A gripper's body is closed by this upper half, which must come off for service and go back without disturbing the fingers. Take the base's centre on the seam as datum, X across, Y toward the fingers, Z up. The lower half presents 4 mm pivot pins at X ±7.3, Y 112.7 and X ±16.8, Y 96.25, ending at Z 15; 3 mm dowels at X 0, Y 97.5 (to Z 15.2) and X 22.5, Y 16 (to Z 3.5); and M2.5 screws at X ±16.5, Y 10.5 and X ±20, Y 72, reaching Z 5. The links between the halves reach Z 10.65, and a 22 mm motor lies on the centre line with leads above it. Shields of 15 mm radius turn with the links round the pivots at Y 96.25. The lead screw's housing, which holds the dowel at Y 97.5, lies between the halves and reaches Z 10.7; a foam gasket round it, 3 mm thick at Y 79.4, is squeezed from Z 14.05 to Z 13.2. A cable clamp, 5 by 18 mm, lies on the seam at X -20.1, Y 53 and reaches Z 3.1 with its screws. This half also carries two 2 mm guide pins for the links' covers, bonded in at X ±12.05, Y 104.475 and ending at Z 7.9. An M8 x 1 panel connector with a 9.8 mm plug nut sits in the side X -27 at Y 53.5, Z 11.5, a 3 mm lamp shows at the nose, Y 118, and each side takes an M4 screw of the tilting bracket, 6 deep, at Y 16, Z 10. The yearly need is 1,000.

Six pins and dowels enter this half at once, so only some may locate it. The dowel at Y 97.5 has a close round seat. The one at Y 16 runs in a slot 0.6 mm longer than wide that points at the first, so it only stops rotation. The four pivot seats are reamed 0.03 mm over size: they steady the pins without fighting the dowels.

I mill it from 6061-T6 plate, 18 mm deep with a 2 mm skin. That leaves 5 mm over the motor for leads. At the base a pocket of full depth would leave too thin a skin: the 4 mm chamfer of the outer edge would come within 0.35 mm of its corner at Y 2.5, Z 16. So the pocket's floor stays at Z 14 as far as Y 4.5, which leaves 1.8 mm there and still clears the motor by 3 mm. The screws find M2.5 threads 7 mm deep and engage 5 mm.

The connector stands in a recess 13.5 mm wide and 4 mm deep, which clears the plug's nut and still leaves 5.5 mm of wall for its thread. A 3 mm bore through the nose shows the lamp, and a groove 3.4 mm wide leads its wires back to the motor's room.

The model, in build123d:

```python
"""Connector shell."""

from functools import cache
from math import acos, cos, degrees, radians, sin, tan
from build123d import *

DOWN = (Align.CENTER, Align.CENTER, Align.MAX)
LEAD = 0.3  # lead-in chamfer of bores and threads
INNER_PIVOT = Vector(7.3, 112.7)
SPREAD = Vector(9.5, -16.45)  # from an inner pivot or knuckle to the outer one
OUTER_PIVOT = INNER_PIVOT + SPREAD
COVER_PIVOT = INNER_PIVOT + SPREAD / 2
BODY_L, BODY_T, WAIST_W, HEAD_W, EDGE = 118, 36, 54, 65, 4
NOSE_R, CHEEK_R, NECK_R = 25, 15, 20
BASE_W, BASE_RISE, BASE_R = 24, 6.3, (10, 12)
SLOT_W, SLOT_END = 21.4, 90.4
POST_W, POST_FOOT = 7.4, 110.5
BRACKET_Y, BRACKET_PITCH, BRACKET_DEPTH = 16, 20, 6  # M4 threads for the tilting bracket
CABLE_Y = 53
OUTLET_Y, OUTLET_Z, RECESS_W = 53.5, 11.5, 13.5
LAMP_Z, LAMP_D = 11.2, 3
SKIN, BASE_WALL, ROOM_W, ROOM_TOP, ROOM_R = 2, 2.5, 35, 75.5, 3.2
STEP_END, STEP_FLOOR = 4.5, 14  # the pocket is shallower up to this Y, to keep its skin under the base's chamfer
MOTOR_BAY_W, MOTOR_BAY_TOP = 24.6, 11
BAY_X, BAYS = 22.5, {-1: [(21.5, 31.5)], 1: [(21.5, 31.5), (40.5, 62)]}
SWING_R = 15.4  # room for the root shields
SHELL_SCREWS = [(s * x, y) for x, y in ((16.5, 10.5), (20, 72)) for s in (-1, 1)]
SHELL_THREAD = 7
SHELL_DOWEL, DOWEL_SLOT = Vector(22.5, 16), 0.6  # the lid's seat for it is a slot, this much longer than wide
SEAT_DEPTH, REAM_RELIEF, LID_PLAY = 4.5, 0.6, 0.03  # the lid's seats steady the pivot pins and don't locate it
SLIP = 0.02
GLUE_GAP = 0.05
CLAMP_X = -20.1
CLAMP_W = 5
CLAMP_L = 18
CLAMP_ROOM = 4
GROOVE_X, GROOVE_W, GROOVE_TURN, GROOVE_FLOOR = 5.3, 3.4, (105.5, 99), 14  # way of the lamp's leads
LAMP_ROOM = 5.6
GASKET_Y = 79.4
GASKET_T = 3
GASKET_SEAT = 2.5
HALF, CHEEK, FLOOR = BODY_T / 2, SLOT_W / 2, BODY_T / 2 - SKIN
PIN_D = 4
INNER_HUB_R = 4.5
GUIDE_PIN_D = 2
GUIDE_PIN_SEAT = 3.2
HOUSING_DOWELS = {-1: (88, 97.5), 1: (97.5,)}
DOWEL_D = 3
OUTLET_D = 8


def toward(angle, length=1):
    """A step at an angle from +Y toward +X."""
    return Vector(sin(radians(angle)), cos(radians(angle))) * length


def both(*points):
    """Plan points, and their twins across the centre plane."""
    return [(s * p.X, p.Y) for p in points for s in (-1, 1)]


def bracket_holes(side):
    """Y and Z of the bracket's threads in one edge of a shell."""
    return [(BRACKET_Y + k * BRACKET_PITCH, side * BRACKET_PITCH / 2) for k in range(2 if side < 0 else 1)]


def bore(face, points, d, depth, lead=LEAD):
    """Flat-bottomed holes with a lead-in, sunk into the piece that is being built."""
    with Locations(face), Locations(*points):
        if lead:
            CounterSinkHole(d / 2, d / 2 + lead, depth, 90)
        else:
            Cylinder(d / 2, depth, align=DOWN, mode=Mode.SUBTRACT)


def thread(face, points, d, pitch, depth, pointed=False):
    """Blind threads at their major diameter, with the tap drill's run-on below."""
    core, run_on = d - pitch, depth + 1.6 * pitch
    bore(face, points, d, depth, min(LEAD, pitch / 2))
    bore(face, points, core, run_on, 0)
    if pointed:
        with Locations(face.offset(-run_on)), Locations(*points):
            Cone(0, core / 2, core / 2 * tan(radians(20)), align=DOWN, mode=Mode.SUBTRACT)


def level(z, up):
    """A face at height z that looks along +Z (up = 1) or -Z (up = -1)."""
    return Plane((0, 0, z), x_dir=(1, 0, 0), z_dir=(0, 0, up))


def flipped(points, up):
    """Plan points as they lie on level(z, up)."""
    return [(Vector(p).X, up * Vector(p).Y) for p in points]


@cache
def body_outline():
    head_y = BODY_L - NOSE_R
    cheek = Vector(HEAD_W / 2 - CHEEK_R, head_y)
    turn = 90 + degrees(acos((WAIST_W / 2 + NECK_R - cheek.X) / (CHEEK_R + NECK_R)))
    waist_end = (WAIST_W / 2, (cheek + toward(turn, CHEEK_R + NECK_R)).Y)
    with BuildSketch() as outline:
        with BuildLine():
            FilletPolyline((0, 0), (BASE_W / 2, 0), (WAIST_W / 2, BASE_RISE), waist_end, radius=list(BASE_R))
            RadiusArc(waist_end, cheek + toward(turn, CHEEK_R), NECK_R)
            RadiusArc(cheek + toward(turn, CHEEK_R), (HEAD_W / 2, head_y), -CHEEK_R)
            RadiusArc((HEAD_W / 2, head_y), (HEAD_W / 2 - NOSE_R, BODY_L), -NOSE_R)
            Polyline((HEAD_W / 2 - NOSE_R, BODY_L), (0, BODY_L), (0, 0))
        make_face()
        mirror(about=Plane.YZ)
    return outline.sketch


@cache
def head_room():
    """Where the links swing, between the cheeks."""
    with BuildSketch() as room:
        with Locations((0, SLOT_END)):
            Rectangle(2 * HEAD_W, BODY_L / 2, align=(Align.CENTER, Align.MIN))
        with Locations((0, ROOM_TOP - 2 * ROOM_R)):
            Rectangle(ROOM_W, BODY_L / 4, align=(Align.CENTER, Align.MIN))
        with Locations(*both(OUTER_PIVOT)):
            Circle(SWING_R)
        with BuildSketch(mode=Mode.SUBTRACT):
            with Locations((0, POST_FOOT)):
                Rectangle(POST_W, BODY_L - POST_FOOT, align=(Align.CENTER, Align.MIN))
            with Locations(*both(INNER_PIVOT)):
                Circle(INNER_HUB_R + 0.4, mode=Mode.SUBTRACT)
    return room.sketch


def rounded_room(walls):
    """An outline from the corners (x, y, radius) of its two side walls."""
    corners = walls[1] + [(-x, y, r) for x, y, r in reversed(walls[-1])]
    with BuildSketch() as room:
        Polygon(*[(x, y) for x, y, _ in corners], align=None)
        for x, y, r in corners:
            fillet(room.vertices().sort_by_distance((x, y))[0], r)
    return room.sketch


def bay_corners(s):
    """The bays between the bosses of the bracket's threads, in one side wall."""
    return [c for low, high in BAYS[s] for c in ((ROOM_W / 2, low, 1), (BAY_X, low, ROOM_R), (BAY_X, high, ROOM_R), (ROOM_W / 2, high, 1))]


@cache
def motor_room(start):
    """The pocket of the waist, from that Y on."""
    base = [(MOTOR_BAY_W / 2, start, ROOM_R), (MOTOR_BAY_W / 2, MOTOR_BAY_TOP, 2), (ROOM_W / 2, MOTOR_BAY_TOP + (ROOM_W - MOTOR_BAY_W) / 2, ROOM_R)]
    return rounded_room({s: base + bay_corners(s) + [(ROOM_W / 2, ROOM_TOP, ROOM_R)] for s in BAYS})


@cache
def gasket_groove():
    with BuildSketch() as groove:
        with Locations((0, GASKET_Y)):
            SlotOverall(ROOM_W - 0.1, GASKET_T + 0.2)
    return groove.sketch


@cache
def dowel_slot():
    """It points at the housing's dowel, which locates the lid."""
    with BuildSketch() as slot:
        way = (Vector(0, HOUSING_DOWELS[1][0]) - SHELL_DOWEL).normalized()
        SlotCenterPoint(SHELL_DOWEL, SHELL_DOWEL + way * DOWEL_SLOT / 2, DOWEL_D + SLIP)
    return slot.sketch


@cache
def lamp_groove():
    path = [Vector(0, GROOVE_TURN[0]), Vector(GROOVE_X, GROOVE_TURN[1]), Vector(GROOVE_X, ROOM_TOP - ROOM_R)]
    with BuildSketch() as groove:
        with Locations((0, (POST_FOOT + GROOVE_TURN[0] - LAMP_ROOM / 2) / 2)):
            RectangleRounded(LAMP_ROOM, POST_FOOT - GROOVE_TURN[0] + LAMP_ROOM / 2, 1.55)
        for a, b in zip(path, path[1:]):
            SlotCenterPoint((a + b) / 2, b, GROOVE_W)
    return groove.sketch


@cache
def clamp_room():
    with BuildSketch() as room:
        with Locations((CLAMP_X + CLAMP_W / 2, CABLE_Y)):
            RectangleRounded(2 * CLAMP_W + 1, CLAMP_L + 1, 1.6)
    return room.sketch


@cache
def recess_outline():
    """The connector's recess, in Y and Z."""
    with BuildSketch() as recess:
        SlotCenterPoint((OUTLET_Y, HALF), (OUTLET_Y, OUTLET_Z), RECESS_W)
    return recess.sketch


def edge_face(s):
    """The narrow face at X = s * WAIST_W / 2."""
    return Plane((s * WAIST_W / 2, 0, 0), x_dir=(0, 1, 0), z_dir=(s, 0, 0))


def shell_blank(side, play):
    """What both shells share. side: -1 below the seam, 1 above; play: how much larger the pivots' seats are reamed."""
    cheek = level(side * CHEEK, -side)
    with BuildPart() as shell:
        extrude(body_outline(), HALF, dir=(0, 0, side))
        chamfer(shell.faces().sort_by(Axis.Z)[-1 if side > 0 else 0].edges(), EDGE)
        extrude(head_room(), CHEEK, dir=(0, 0, side), mode=Mode.SUBTRACT)
        bore(cheek, flipped(both(INNER_PIVOT, OUTER_PIVOT), -side), PIN_D + play, SEAT_DEPTH + REAM_RELIEF)
        bore(cheek, flipped(both(COVER_PIVOT), -side), GUIDE_PIN_D + GLUE_GAP, GUIDE_PIN_SEAT)
        bore(cheek, flipped([(0, y) for y in HOUSING_DOWELS[side]], -side), DOWEL_D + SLIP, SEAT_DEPTH + REAM_RELIEF)
        extrude(gasket_groove(), CHEEK + GASKET_SEAT, dir=(0, 0, side), mode=Mode.SUBTRACT)
        for s in (-1, 1):
            thread(edge_face(s), [(y, s * z) for y, z in bracket_holes(side)], 4, 0.7, BRACKET_DEPTH, pointed=True)
    return shell.part


with BuildPart() as shell:
    add(shell_blank(1, LID_PLAY))
    extrude(motor_room(BASE_WALL), STEP_FLOOR, dir=(0, 0, 1), mode=Mode.SUBTRACT)
    extrude(motor_room(STEP_END), FLOOR, dir=(0, 0, 1), mode=Mode.SUBTRACT)
    extrude(clamp_room(), CLAMP_ROOM, dir=(0, 0, 1), mode=Mode.SUBTRACT)
    extrude(lamp_groove(), GROOVE_FLOOR, dir=(0, 0, 1), mode=Mode.SUBTRACT)
    extrude(dowel_slot(), SEAT_DEPTH, dir=(0, 0, 1), mode=Mode.SUBTRACT)
    chamfer(shell.faces().sort_by(Axis.Z)[0].inner_wires().sort_by_distance(SHELL_DOWEL)[0].edges(), LEAD)
    thread(level(0, -1), flipped(SHELL_SCREWS, -1), 2.5, 0.45, SHELL_THREAD, pointed=True)
    extrude(Plane.YZ.offset(-WAIST_W / 2) * recess_outline(), EDGE, dir=(1, 0, 0), mode=Mode.SUBTRACT)
    bore(edge_face(-1).offset(-EDGE), [(OUTLET_Y, -OUTLET_Z)], OUTLET_D, (WAIST_W - ROOM_W) / 2, 0)
    bore(Plane((0, BODY_L, LAMP_Z), z_dir=(0, 1, 0)), [(0, 0)], LAMP_D, BODY_L - POST_FOOT + 1)

result = shell.part
```
